- Gives an underwater crawler's roller its grip on land and on a slimy hull. On a hull, suction presses the robot down until a sponge ring of 56 mm radius beside the mat takes the load.
- It sits on firm foam discs, 84 mm across, with a 2.5 mm slit along them. It goes on from one end by hand and must not creep round.
- Along the axle it has 70 mm, between that ring and a flange.
- The axle stands 60 mm above the ground when the robot rests on its mats. A wall lies 64 mm from the axle.
- Each roller carries about 23 N on land and is driven with up to 4 N m.
- Sea water, sun, and painted hulls that must not be scratched.
- 800 a year.

The surface has to be tall on land yet give way by 4 mm under suction. Thin fins can do that and a solid tyre can't. Paddles that are too thin fail on land, though. In rubber of 60 Shore A, with a modulus of about 3.6 MPa, and at 2.4 mm thick at the root and 1.4 mm at the tip, the three nearest under the axle buckle at about 9 N together, even if their tips don't slip, and the roller carries 23 N. The robot would sink toward its sponge rings on land too. So the paddles are 3.8 mm thick at the root and 2.2 mm at the tip. The same three then buckle at about 34 N if their tips hold, half as much again as the load. Tips that slip bear far less, so before the mould is cut a trial mat must show both that it carries the rolling robot on land and that the suction still folds it by 4 mm. I mould the whole mat in natural rubber, which bends often without tearing and is soft on paint. Sun ages it, so the mat is a wearing part.

- The band is 2.8 mm thick and 69.5 mm wide. Its 82 mm bore stretches about 2.4 per cent over the foam, so it holds without glue.
- A rib 2.2 mm wide inside the band keys into the foam's slit and stops creep.
- Three staggered rows of paddles reach 60 mm radius. They taper from 3.8 mm at the root to 2.2 mm at the tip, so the bend spreads over their height and doesn't gather at the root. The stagger shortens the gaps between paddles that touch the ground.
- Slanted blades and short ring fins between the paddles give edges across other directions, for turning.
- One strip is left without fins; it has slits bridged by three tailed joints. The paddles beside it stand 37.5 degrees apart, so on land the roller dips about 3 mm there, once a turn.

The model, in FreeCAD:

```python
"""Mat. A closed band with three staggered rows of paddles and blades between ring fins; under the suction they fold until the sponge ring beside the mat bears. z runs along the axle, from the sponge ring's end to the flange's."""

import FreeCAD as App
import Part
from FreeCAD import Vector

AXLE_Z = 60
DRUM_R = 42
FLOAT_SLIT = 2.5
MAT_BORE = 82
MAT_W = 69.5
MAT_R = 43.8
FIN_R = AXLE_Z
MAT_GROUPS = 8
MAT_ROWS = [(6.5, 12, 22.5), (30, 21, 0), (56.5, 22, 22.5)]  # middle, width, stagger
MAT_RINGS = [(16.5, 7.5), (43, 7.5), (68.4, 30)]  # station, stagger
SEAM_ANGLE, SEAM_W, SEAM_BARE, MAT_JOINTS = 180, 3.5, (160, 192), (15, 41, 62)  # no fin stands between these two angles
EYE_D, EYE_T, EYE_LAP, EYE_ROOT, BARB_D, BARB_H, TAIL_D, TAIL_END = 13, 2.8, 5, 7, 8, 3.5, 2.6, 58  # each joint is an eye that laps over the seam, and a barb with a tail
X, Z = Vector(1, 0, 0), Vector(0, 0, 1)


def outline(points, z):
    """A closed profile at height z."""
    return Part.Face(Part.makePolygon([Vector(x, y, z) for x, y in [*points, points[0]]]))


def tube(outer, inner, height):
    """A tube about the origin, with the seam edges of its faces on -x."""
    base = Vector(0, 0, -height / 2)
    shape = Part.makeCylinder(outer, height, base).cut(Part.makeCylinder(inner, height, base))
    return shape.rotated(Vector(), Z, 180)


def mat_stations(z, start):
    """Places of one fin in each group, but for those at the seam."""
    angles = [start + 360 * k / MAT_GROUPS for k in range(MAT_GROUPS)]
    return [App.Placement(Vector(0, 0, z), App.Rotation(Z, angle)) for angle in angles if not SEAM_BARE[0] < angle < SEAM_BARE[1]]


def mat_joint():
    """It bridges the seam, which lies on +x, and is rooted 1 deep in the band."""
    top = MAT_R + EYE_T
    r = EYE_D / 2
    low, high = -EYE_LAP, EYE_ROOT - r  # centres of the slot's ends
    slot = Part.Wire([
        Part.LineSegment(Vector(0, low, -r), Vector(0, high, -r)).toShape(),
        Part.Arc(Vector(0, high, -r), Vector(0, high + r, 0), Vector(0, high, r)).toShape(),
        Part.LineSegment(Vector(0, high, r), Vector(0, low, r)).toShape(),
        Part.Arc(Vector(0, low, r), Vector(0, low - r, 0), Vector(0, low, -r)).toShape(),
    ])
    eye = Part.Face(slot).extrude(Vector(top + 1, 0, 0)).common(tube(top, MAT_R - 1, 2 * EYE_D))
    neck, tip = top + 0.8, top + BARB_H
    barb = Part.makeCylinder(BARB_D / 2, neck - MAT_R, Vector(MAT_R, -EYE_LAP, 0), X)
    point = Part.makeCone(BARB_D / 2, TAIL_D / 2, tip - neck, Vector(neck, -EYE_LAP, 0), X)
    tail = Part.makeCone(TAIL_D / 2, TAIL_D / 2 - 0.2, TAIL_END - tip, Vector(tip, -EYE_LAP, 0), X)
    return eye.multiFuse([barb, point, tail]).removeSplitter()


def mat_seam():
    """The slits between the joints."""
    starts = [0, *[z + EYE_D / 2 for z in MAT_JOINTS]]
    ends = [*[z - EYE_D / 2 for z in MAT_JOINTS], MAT_W]
    slits = [Part.makeBox(MAT_R + 1, SEAM_W, end - start, Vector(0, -SEAM_W / 2, start)) for start, end in zip(starts, ends)]
    return [slit.rotated(Vector(), Z, SEAM_ANGLE) for slit in slits]


root, step, joint, seam = MAT_R - 1, 360 / MAT_GROUPS / 3, mat_joint(), mat_seam()

blade = outline([(root, -4), (FIN_R - 2, -0.8), (FIN_R - 2, 0.8), (root, 4)], -0.8).extrude(Vector(0, 0, 1.6))
blade.rotate(Vector(), X, 15)

ring_fin = outline([(root - 3, -9), (FIN_R + 2, -12), (FIN_R + 2, 12), (root - 3, 9)], -0.8).extrude(Vector(0, 0, 1.6))
ring_fin = ring_fin.common(tube(FIN_R, root, 4))

fins = []
for middle, width, stagger in MAT_ROWS:
    paddle = outline([(root, -1.9), (FIN_R - 0.01, -1.1), (FIN_R - 0.01, 1.1), (root, 1.9)], -width / 2).extrude(Vector(0, 0, width))  # much thinner ones buckle under the robot on land
    for place in mat_stations(middle, stagger) + mat_stations(middle, stagger + step):
        fins.append(paddle.transformed(place.toMatrix()))
    for k in (-1, 0, 1) if width > 15 else (0,):
        for place in mat_stations(middle + k * width / 3, stagger + 2 * step):
            fins.append(blade.transformed(place.toMatrix()))
for z, stagger in MAT_RINGS:
    for place in mat_stations(z, stagger):
        fins.append(ring_fin.transformed(place.toMatrix()))

part = Part.makeCylinder(MAT_R, MAT_W).multiFuse(fins)
bore = Part.makeCylinder(MAT_BORE / 2, MAT_W + 2, Vector(0, 0, -1))
part = part.cut(bore.rotated(Vector(), Z, 90))  # the bore's seam edge lies under the key
part = part.cut(seam)

joints = [joint.transformed(App.Placement(Vector(0, 0, z), App.Rotation(Z, SEAM_ANGLE)).toMatrix()) for z in MAT_JOINTS]
key_w = FLOAT_SLIT - 0.3
key = Part.makeBox(key_w, 3.5, MAT_W, Vector(-key_w / 2, DRUM_R - 3, 0))  # keys into the floats' slit

result = part.multiFuse([*joints, key]).removeSplitter()
Part.show(result)
```
